We need the cylinder in which a dosing piston works: four per machine, 160 a year.

It bridges a valve block and a holder whose faces are 70 mm apart. Both have a 36 H7 seat, 12 deep. Measured from the floor of the valve's seat, the piston's crown travels between 43 and 3 mm. The piston is 22 long, made for a 25 mm bore, with O-rings 6 and 16 behind its crown, and it enters from the holder's end.

Cosmetic emulsion works at 6 bar. If the nozzle ahead is shut, the pressure can reach 44 bar. The joint at the valve must be tight, yet the valve block has to slide off by hand for washing, and the cylinder then comes off its piston.

The seats fix the length: 12 + 70 + 12 = 94. The outside is a plain 35.94, so it slides in the 36 H7 seats by hand, with a 0.5 chamfer at the valve's end.

An O-ring in the barrel seals the valve joint. Its groove, 2.7 wide and 1.6 deep, lies 4.5 from the end, well inside the seat. The wall under it is 3.9 mm, so 44 bar gives 4.4 × 25 / (2 × 3.9) = 14 N/mm².

316L stands the emulsion and the washing. Hollow bar saves most of the drilling; the bore is turned and then honed to 25, because the piston's O-rings run on it. At the holder's end the bore opens by 2 mm over a length of 3, which leads the rings in. The rearmost ring stays 35 mm inside that end.

The part in FreeCAD (millimetres):

```python
"""Barrel. The valve's end is z = 0; the far end has a lead-in for the piston's rings."""

import FreeCAD as App
import Part
from FreeCAD import Vector


def pair(size):
    return (-size / 2, size / 2)


BARREL_L = 94
BARREL_D = 36
BORE = 25
BARREL_RING_Z, RING_GROOVE_W, RING_GROOVE_DEEP = 4.5, 2.7, 1.6  # for O-rings of 2 mm cord


def turned(profile):
    """A solid of revolution about z through corners (r, z)."""
    points = [Vector(r, 0, z) for r, z in profile]
    face = Part.Face(Part.makePolygon(points + points[:1]))
    return face.revolve(Vector(0, 0, 0), Vector(0, 0, 1), 360)


def groove(diameters, heights):
    (r0, r1), (z0, z1) = (d / 2 for d in diameters), heights
    return turned([(r0, z0), (r1, z0), (r1, z1), (r0, z1)])


def ring_groove(bore, z):
    return groove((bore - 2 * RING_GROOVE_DEEP, bore), [z + side for side in pair(RING_GROOVE_W)])


r = BARREL_D / 2 - 0.03
part = turned([(BORE / 2, 0), (r - 0.5, 0), (r, 0.5), (r, BARREL_L), (BORE / 2 + 1, BARREL_L), (BORE / 2, BARREL_L - 3)])
part = part.cut(ring_groove(BARREL_D, BARREL_RING_Z))

result = part
Part.show(result)
```
